- Connects a gear's output to the next casting in a robot arm; the whole forearm hangs on this joint.
- Datum: the gear hub's face, z = 0, gear toward +z.
- Hub: 70 mm across, with a 30 mm centring recess 3 mm deep. Twelve M3 × 16 screws on a 62 mm circle come from the −z side.
- Casting: its face lies at z = −0.5, with an 82 mm H7 bore that ends on a ledge at −15.5. Eight radial M4 screws at z = −8, one of them 5° out of step: they stand at 27.5° from x toward y, then at 67.5° and every 45° from there.
- A cable tube, 14.02 mm h7, is pressed into the middle and must turn with the piece.
- A cable tie's M3 stud screws in at x = 18.4, y = 11.5.
- About 80 N m of bending from the loaded forearm, and 55 N m peak torque.
- 300 a year.

Both sets of screws need room in a joint only 15 mm deep. I make a cup: a 4 mm web bolted to the hub, and a ring that fills the casting's bore.

The ring is 81.98 mm outside and 68.5 mm inside. That leaves 6.7 mm for the M4 threads, and lets the M3 heads on the 62 mm circle pass with 0.5 mm to spare. The worst radial screw carries 4 × 80 / (8 × 0.082) = 490 N from bending, plus 55 / 0.041 / 8 = 168 N from torque, even if friction gave nothing.

Short threads and a thin web ask for strong metal, so I take 7075-T6. It is turned, then drilled and tapped. The pilot is 29.96 mm across and 2.5 mm high, and centres the piece in the hub. The middle bore is 13.97 mm H7, at least 0.014 mm tight on the cable tube, so the two turn as one.

The model, in FreeCAD:

```python
"""Forearm flange."""

import math
import FreeCAD as App
import Part
from FreeCAD import Vector

SLIP = 0.04  # off the shaft of a pilot
HUB_PRESS = 0.03  # off the bore of a hub on a thin tube
LEAD_IN = 0.5
GAP = 0.5  # between the two sides of a joint
CLEAR = {2.5: 2.9, 3: 3.4, 4: 4.5, 5: 5.5, 6: 6.6, 8: 9, 10: 11, 12: 13.5}
CAP_HEAD = {2.5: (4.5, 2), 3: (5.5, 2.5), 4: (7, 3), 5: (8.5, 4), 6: (10, 5), 8: (13, 6), 12: (18, 10)}  # ISO 4762: head, key
PORT_FOREARM = dict(bore=82, play=0.02, depth=15, screw=4, count=8)
PORT_KEY = 5  # one screw of each port stands so many degrees out of step, so that a link goes on one way only
SMALL = dict(tube_end=14, loop=dict(x=9.2, y=12.5))
TIE = dict(screw=3)
J20 = dict(rear=SMALL, loom=SMALL, screw=3, count=12, hub=70, hub_circle=62, pilot=30, web=4)
PILOT_HEIGHT = 2.5  # of the output flange in the flexspline's hub


def polar(radius, degrees, z=0):
    return Vector(radius * math.cos(math.radians(degrees)), radius * math.sin(math.radians(degrees)), z)


def spread(count, first=None):
    """Even angles round a circle; they straddle the x axis unless the first is given."""
    return [(180 / count if first is None else first) + 360 * k / count for k in range(count)]


def profile(*corners):
    """The half section of a round piece from (diameter, z) corners; a third number chamfers that corner."""
    points = [Vector(c[0] / 2, 0, c[1]) for c in corners]
    outline = []
    for k, corner in enumerate(corners):
        here, sides = points[k], (points[k - 1], points[(k + 1) % len(points)])
        outline += [here + (side - here).normalize() * corner[2] for side in sides] if len(corner) > 2 else [here]
    return Part.Face(Part.makePolygon(outline + [outline[0]]))


def drill(places, diameter, depth):
    return [Part.makeCylinder(diameter / 2, depth, place, Vector(0, 0, -1)) for place in places]


def port_angles(p):
    first, *others = spread(p["count"])
    return [first + PORT_KEY, *others]


def tap_spigot(p, inside, z):
    """The radial threads of a spigot that stands in port p, through to its inside."""
    depth = (p["bore"] - inside) / 2 + 0.5
    return [Part.makeCylinder(p["screw"] / 2, depth, polar(p["bore"] / 2, a, z), polar(-1, a)) for a in port_angles(p)]


def hub_holes(j, z):
    return [polar(j["hub_circle"] / 2, a, z) for a in spread(j["count"], 0)]


def flange_pocket(j):
    return j["hub_circle"] + CAP_HEAD[j["screw"]][0] + 1


def tie_seat(j, z):
    loop = j["loom"]["loop"]
    return [Vector(2 * loop["x"], loop["y"] - 1, z)]


j = J20
p = PORT_FOREARM

end, spigot, r = -GAP - p["depth"], p["bore"] - p["play"], j["rear"]
section = profile((flange_pocket(j), end, LEAD_IN), (spigot, end, LEAD_IN), (spigot, -GAP, LEAD_IN), (j["hub"], -GAP), (j["hub"], 0), (j["pilot"] - SLIP, 0),
                  (j["pilot"] - SLIP, PILOT_HEIGHT, LEAD_IN), (r["tube_end"] - HUB_PRESS, PILOT_HEIGHT, 0.2),
                  (r["tube_end"] - HUB_PRESS, -j["web"], 0.3), (flange_pocket(j), -j["web"]))
flange = section.revolve(Vector(0, 0, 0), Vector(0, 0, 1), 360)
holes = drill(hub_holes(j, 0), CLEAR[j["screw"]], j["web"])
holes += drill(tie_seat(j, 0), TIE["screw"], j["web"])
holes += tap_spigot(p, flange_pocket(j), -GAP - p["depth"] / 2)

result = flange.cut(holes)
Part.show(result)
```
